- Job: keeps the inner rings of two ball bearings apart on the pan post of a camera head, and passes on the force of the nut that clamps them.
- Post: 30.01 mm in diameter.
- Bearings: 30 x 42 x 7, shielded, with extra internal clearance. Their inner rings measure 34.2 mm outside.
- The outer rings stand against a rib in the housing, nominally 28 mm long and 39 mm in bore. Rib and bearings vary by some hundredths from unit to unit.
- With the nut tight, the bearings should have no play left, and the head must not rock under 4.9 N·m.
- 2,000 a year, greased and indoors.

Length is what matters here. The spacer is nominally as long as the housing's rib, 28 mm, and the difference between the two decides how much bearing play the tight nut takes up. Holding rib and bearings to a hundredth would be costly, so the sleeves are ground in grades of 0.01 mm and one is chosen for each measured set.

It is turned from mild steel tube, and its ends are ground. Steel suits because the nut's whole force passes through it and the length must not creep.

The bore is 30.2 mm, so it slides over the 30.01 mm post and leaves the centring to the bearings. The outside is 33.5 mm, inside the inner ring's 34.2 mm, so it never touches the shields and stays 2.75 mm clear of the rib. Chamfers of 0.2 mm keep burrs off the ring faces.

CAD program (FreeCAD, mm):

```python
"""Pan spacer."""

import FreeCAD as App
import Part
from FreeCAD import Vector

PAN_BEARING = (30, 42, 7)
PAN_SPAN = 35


def shoulder_d(bearing):
    """A shoulder that touches the inner ring only."""
    return bearing[0] + 3.5


def spacer_sizes(bearing, span):
    return bearing[0] + 0.2, shoulder_d(bearing), span - bearing[2]


bearing = PAN_BEARING
span = PAN_SPAN

bore, d, length = spacer_sizes(bearing, span)
sleeve = Part.makeCylinder(d / 2, length)
sleeve = sleeve.cut(Part.makeCylinder(bore / 2, length + 2, Vector(0, 0, -1)))
rims = [e for e in sleeve.Edges if isinstance(e.Curve, Part.Circle)]
sleeve = sleeve.makeChamfer(0.2, rims)

result = sleeve
Part.show(result)
```
